A handling arm's supply enters through two bulkhead sockets, and this panel holds them on the open end of a cast box in its base. From the panel's centre, the box offers four M6 threads at (±132, ±22) around an opening 230 mm wide and 48 high, which reaches 22 mm below the centre and 26 above it, on a face of 290 × 72. The power socket sits at x -55 with four M4 screws on 130 × 32 mm, and the signal socket at x 72 with four M4 on 83 × 32. Their flanges are 4 mm thick and reach 5 mm beyond the screws at each end. The wires pass straight back into the box. Those of the power socket carry 400 V, and the box is earthed. Fitters push and pull heavy plugs by hand, the hall is dusty, and 150 panels are needed a year.

A flat panel with two windows and twelve holes is laser-cut work: one cut gives the outline, windows and screw holes, and only the M4 threads remain. It is S355, painted. Paint alone could part the panel from earth, and a loose wire would then make it live. So a toothed washer goes under one M6 head beside the signal socket, and bites through to the steel.

The plate is 5 mm thick, and the sockets' M4 × 8 screws reach 4 mm into it. That gives them over five turns of thread, so no nuts are needed inside the box. Screws of 10 mm would stand out behind and strike the box's face, which lies behind the power socket's outer two. At 290 × 70 mm it covers the opening and leaves 13 mm from the centre of each M6 hole to the edges. The box's face is left as cast, so flange sealant goes between it and the panel to keep the dust out.

The windows are 112 × 34 and 65 × 34 mm. Each is 18 mm shorter than its socket's screw pitch, so there is metal around the threads, and both lie within the box's 48 mm opening. The socket flanges end at least 2 mm short of the M6 heads. The panel can therefore be taken off with both sockets still on it.

The part in OpenSCAD (millimetres):

```openscad
// Connector plate.

$fn = 96;

TAIL_HALF = 145;
HALF_WIDTH = 35;
CORNER_R = 8;

M4 = 4;
M6_CLEAR = 6.6;
CONNECTOR_SCREWS = [for (y = [-132, 132], z = [-22, 22]) [y, z]];

CONNECTOR_PLATE_T = 5;
// Han 24 B and 10 B bulkhead housings: the place on the plate, and the pitch of the screws
SOCKETS = [
    [-55, 130],  // Power socket
    [72, 83],    // Signal socket
];
SOCKET_HALF_WIDTH = 17;
SOCKET_CORNER_R = 3;

eps = 0.1;

function socket_screws(pitch) = [for (x = [-1, 1], y = [-1, 1]) [x * pitch / 2, y * 16]];

module rounded_rectangle(size, r) {
    offset(r = r)
        square([size[0] - 2 * r, size[1] - 2 * r], center = true);
}

module holes(d, at) {
    for (p = at)
        translate(p)
            circle(d = d);
}

module connector_plate_outline() {
    difference() {
        rounded_rectangle([2 * TAIL_HALF, 2 * HALF_WIDTH], CORNER_R);
        for (socket = SOCKETS)
            translate([socket[0], 0])
                rounded_rectangle([socket[1] - 18, 2 * SOCKET_HALF_WIDTH], SOCKET_CORNER_R);
        holes(M6_CLEAR, CONNECTOR_SCREWS);
    }
}

// tapped right through the plate
module connector_plate_features() {
    for (socket = SOCKETS)
        translate([socket[0], 0, -eps])
            linear_extrude(CONNECTOR_PLATE_T + 2 * eps)
                holes(M4, socket_screws(socket[1]));
}

difference() {
    linear_extrude(CONNECTOR_PLATE_T)
        connector_plate_outline();
    connector_plate_features();
}
```
